Heights are from the motor's mounting face.
- Job: join a turning cap to two bearings, carry 44 N of upward thrust, and centre a propeller.
- Bearings, 6 bore, at 2.5 to 8.5 and 22 to 27; they slide on from below.
- Aluminium cap: bore 6.00 from 27.5 to 38 with a 0.3 chamfer at its top, then a 7.5 recess up to its face at 39.5. The shaft enters from above, and the bore alone centres it.
- Propeller: 4 mm bore, hub up to 7 thick, standing on the cap's face.
- Lower end: an M3 screw whose tip reaches 6.8 clamps the bearings with 1.3 kN. The shaft may not pass below 1.2.
- Up to 14,500 rpm, outdoors.
- 3,000 a year.

Bearing seats and press seat must run true to one another, so the shaft is ground between centres. I take 420 stainless, which hardens and resists rain. It is turned with grinding stock, tapped, induction hardened above the thread, then ground.

The journal is 5.99 for the bearings. From 28 to 37.1 it is 6.02, a press fit in the cap. A flange 7.2 across and 1.3 thick pulls on the cap's seat. The chamfer leaves 6.5 mm² there, so the 1.3 kN clamp means 200 MPa if the press fit carries nothing; 6061-T6 would stand that. The flange ends 0.2 below the cap's face, clear of the propeller.

Above it a 3.98 pilot stands 9 proud, enough for a 7 mm hub. Necks of 5.6 and 3.6 let the wheel run out. The M3 thread is 7 deep from the end at 1.2, and the screw reaches 5.6 into it.

Both ends have 60° seats for the grinding centres. In a plain 90° cone a 60° centre touches only with its tip, and a bare thread's mouth gives it no cone at all. The pilot's end has a 60° cone 1.6 across over a 0.8 relief hole. The hole ends 1.6 below the end face, clear of the centre's tip at 1.4. The thread's mouth has a 60° countersink 4 across. That one goes 1.3 deep to the 2.5 tapping hole and leaves the screw 4.3 of full thread, still ample.

CAD program (build123d, mm):

```python
"""Shaft. z = 0 is its lower end, 1.2 above the motor's mounting face; z runs up toward the propeller."""

from math import radians, tan
from build123d import *

BODY_H = 39.5
SHAFT_D = 6
EDGE = 0.3  # broken edges and small lead-ins
LEAD_IN = 0.5
M3 = 3
M3_PITCH = 0.5
UPPER_BEARING = (SHAFT_D, 15, 5, 8.9, 12)  # 696-2Z/C3
UPPER_Z = 22
SHIM_T = 0.5
TUBE_H = UPPER_Z + UPPER_BEARING[2]
HUB_Z = TUBE_H + SHIM_T
PROP_BORE = 4
JOURNAL_D, PRESS_D, PILOT_D, PILOT_L = SHAFT_D - 0.01, SHAFT_D + 0.02, PROP_BORE - 0.02, 9
FLANGE_D, FLANGE_T, FLANGE_Z = 7.2, 1.3, 38  # takes the thrust from the cap
NECK_D, PILOT_NECK_D, NECK_W = 5.6, 3.6, 0.9  # run-outs for the grinding wheel
END_THREAD, END_DRILL, TAP_DRILL = 7, 9, M3 - M3_PITCH
CENTRE_D, RELIEF_D, RELIEF_L = 1.6, 0.8, 1.6  # for grinding between centres: a 60 degree cone in the pilot's end, over a relief hole
MOUTH_D = 4  # a 60 degree countersink in the thread's mouth takes the other centre
RETAINER_Z = -1.2
RETAINER_T = 2.4
SHAFT_Z = RETAINER_Z + RETAINER_T
SHAFT_L = BODY_H + PILOT_L - SHAFT_Z


def corners(sketch, *points):
    """The corners of a sketch that lie nearest to the given points."""
    return [sketch.vertices().sort_by_distance((*p, 0))[0] for p in points]


hub, flange = HUB_Z - SHAFT_Z, FLANGE_Z - SHAFT_Z
top, tip = flange + FLANGE_T, TAP_DRILL / 2 / tan(radians(59))
relief_tip, slope = RELIEF_D / 2 / tan(radians(59)), tan(radians(30))  # slope: of the seats for the centres
with BuildPart() as shaft:
    with BuildSketch(Plane.XZ) as half:
        Polygon(
            (MOUTH_D / 2, 0), (JOURNAL_D / 2, 0), (JOURNAL_D / 2, hub), (PRESS_D / 2, hub + LEAD_IN), (PRESS_D / 2, flange - NECK_W),
            (NECK_D / 2, flange - NECK_W), (NECK_D / 2, flange), (FLANGE_D / 2, flange), (FLANGE_D / 2, top), (PILOT_NECK_D / 2, top),
            (PILOT_NECK_D / 2, top + NECK_W), (PILOT_D / 2, top + NECK_W), (PILOT_D / 2, SHAFT_L), (CENTRE_D / 2, SHAFT_L),
            (RELIEF_D / 2, SHAFT_L - (CENTRE_D - RELIEF_D) / 2 / slope), (RELIEF_D / 2, SHAFT_L - RELIEF_L), (0, SHAFT_L - RELIEF_L - relief_tip),
            (0, END_DRILL + tip), (TAP_DRILL / 2, END_DRILL), (TAP_DRILL / 2, END_THREAD), (M3 / 2, END_THREAD),
            (M3 / 2, (MOUTH_D - M3) / 2 / slope), align=None)
        chamfer(corners(half, (JOURNAL_D / 2, 0)), EDGE)
        chamfer(corners(half, (PILOT_D / 2, SHAFT_L)), LEAD_IN)
    revolve(axis=Axis.Z)

result = shaft.part
```
